The front cover of a quadcopter's body also aims the pilot's camera, and it takes the first knock from a gate. Heights count from the floor plate, x from the body's centre toward the tail. Four posts, 5 mm in diameter and 25 mm tall, stand at x = −71 and −37, y = ±12.5, between floor and roof plates. The camera's case is 19 mm wide, 19 mm high and 11 mm deep, its crosswise edges rounded to 1 mm, with an M2 thread in each side 3 mm above mid-height. Ahead of those threads the case reaches 2.5 mm and the 10 mm lens, at mid-height and with a 0.6 mm chamfer round its rim, 8.5 mm. It must tilt from level to at least 35° up, keep its setting, and stay behind the cover's front. Side covers start at x = −32.75, each with a groove 1.9 mm wide and 1.6 mm deep at y = ±12.5 that needs a tongue. Propellers sweep to within 23.8 mm of the centreline. Supply 300 a year.

Camera mount and bumper in one piece call for a tough plastic that flexes a little, so I print it in PA12 powder.

In plan it is a U, open to the rear, 42 mm long and 33 mm wide, with 2 mm sides and a 1.8 mm front. Bores of 5.3 mm slide over the four posts.

Two cheeks stand exactly 19 mm apart. M2 screws pass through 3 mm of each cheek and pinch it onto the case, so friction holds the tilt. The pivot is at x = −63.5, 15.5 mm up. Blocks behind the case stop it level, and the front wall beside the window stops it at 41°. At that angle the lens rim is still 0.2 mm behind the front.

The window is 17 mm wide and open at the top for the view upward. A 4 mm sill below it ties the two sides together. Tongues 1.4 mm wide at the rear hold the side covers. The sides also have triangular openings and shallow recesses.

The model, in build123d:

```python
"""Nose."""

from build123d import *

GUARD_FLOOR, ARM_T, PLATE_T, BAY = 5, 6, 2, 25
ARM_Z = GUARD_FLOOR
BOTTOM_Z = ARM_Z + ARM_T
DECK_Z = BOTTOM_Z + PLATE_T
SIDES = (-1, 1)
M2_CLEAR = 2.2
NOSE_X = -75
NOSE_END_X = -33
BODY_HALF = 16.5
FRONT_POST = (-71, 12.5)
NOSE_POST = (-37, 12.5)
SLEEVE_D, SLEEVE_BORE = 8, 5.3
NOSE_WALL, NOSE_FRONT_WALL = 2, 1.8
NOSE_END_R = 3
WINDOW_HALF, WINDOW_SILL, WINDOW_R = 8.5, 4, 3  # open to the top; heights count from the deck
SILL_DEPTH = 5.5  # ties the nose's two sides together under the camera
CHEEK_X, CHEEK_H = (-68.5, -59.5), 20
TILT_STOP = (3, 8, 6)  # thickness, half gap, height
TONGUE_L = 1.6
TONGUE_W = 1.4
NOSE_RECESS, NOSE_RECESS_DEPTH = [(-68, 2.5, 0.9), (-47.5, 23.5, 0.9), (-68, 23.5, 0.9)], 0.8
NOSE_OPENING = [(-58, 7, 0.6), (-41, 7, 1), (-41, 23, 0.8)]
PIVOT_X, PIVOT_Z, PIVOT_BORE_D = -63.5, DECK_Z + 15.5, 4.2
PIVOT_GRIP = 3  # under the heads of the M2 screws that keep the tilt
CAMERA_W = 19
CAMERA_X = (-2.5, 8.5)


def pairs(*places):
    return [(x, side * y) for x, y in places for side in SIDES]


def both_sides(half):
    """The corners of one side, followed by their mirror image."""
    return [*half, *[(x, -y, r) for x, y, r in reversed(half) if y]]


def outline(corners):
    """A face with straight sides through corners (x, y, radius)."""
    turning = sum(a[0] * b[1] - a[1] * b[0] for a, b in zip(corners, corners[1:] + corners[:1]))
    with BuildSketch(mode=Mode.PRIVATE) as shape:
        Polygon(*[c[:2] for c in (corners if turning > 0 else corners[::-1])], align=None)
        for x, y, radius in corners:
            if radius:
                fillet(shape.vertices().sort_by_distance((x, y, 0))[0], radius)
    return shape.sketch


BASE = (Align.CENTER, Align.CENTER, Align.MIN)

inner, front = BODY_HALF - NOSE_WALL, NOSE_X + NOSE_FRONT_WALL
clear, sleeve = CAMERA_W / 2, SLEEVE_D / 2
rear = (NOSE_POST[0] - sleeve, NOSE_POST[1] - sleeve)
room = [(front, clear + 1, 0), (FRONT_POST[0] + sleeve, clear + 1, 0), (FRONT_POST[0] + sleeve, inner, 0), (rear[0], inner, 0), (*rear, sleeve - 0.2), (0, rear[1], 0)]
with BuildPart() as nose:
    with BuildSketch():
        add(outline(both_sides([(NOSE_X, BODY_HALF, sleeve), (NOSE_END_X, BODY_HALF, NOSE_END_R)])))
        add(outline(both_sides(room)), mode=Mode.SUBTRACT)
    extrude(amount=BAY)
    with Locations(*pairs((sum(CHEEK_X) / 2, (inner + clear) / 2))):  # cheeks that pinch the camera
        Box(CHEEK_X[1] - CHEEK_X[0], inner - clear, CHEEK_H, align=BASE)
    with Locations((NOSE_X + SILL_DEPTH / 2, 0)):
        Box(SILL_DEPTH, 2 * FRONT_POST[1], WINDOW_SILL, align=BASE)
    thickness, gap, height = TILT_STOP
    with Locations(*pairs((PIVOT_X + CAMERA_X[1] + thickness / 2, (inner + gap) / 2))):  # stops for the level camera
        Box(thickness, inner - gap, height, align=BASE)
    with Locations(*pairs((NOSE_END_X + TONGUE_L / 2, NOSE_POST[1]))):
        Box(TONGUE_L, TONGUE_W, BAY, align=BASE)
    with Locations(*pairs(FRONT_POST, NOSE_POST)):
        Hole(SLEEVE_BORE / 2)
    with BuildSketch(Plane.YZ.offset(NOSE_X)):
        with Locations((0, WINDOW_SILL + BAY)):
            RectangleRounded(2 * WINDOW_HALF, 2 * BAY, WINDOW_R)
    extrude(amount=NOSE_FRONT_WALL, mode=Mode.SUBTRACT)
    with BuildSketch(Plane.XZ):
        add(outline(NOSE_OPENING))
    extrude(amount=BODY_HALF, both=True, mode=Mode.SUBTRACT)
    for side in SIDES:
        with BuildSketch(Plane.XZ.offset(side * BODY_HALF)):
            add(outline(NOSE_RECESS))
        extrude(amount=NOSE_RECESS_DEPTH, both=True, taper=42, mode=Mode.SUBTRACT)
        with Locations(Plane((PIVOT_X, side * BODY_HALF, PIVOT_Z - DECK_Z), z_dir=(0, side, 0))):
            CounterBoreHole(M2_CLEAR / 2, PIVOT_BORE_D / 2, BODY_HALF - clear - PIVOT_GRIP, BODY_HALF)

result = nose.part
```
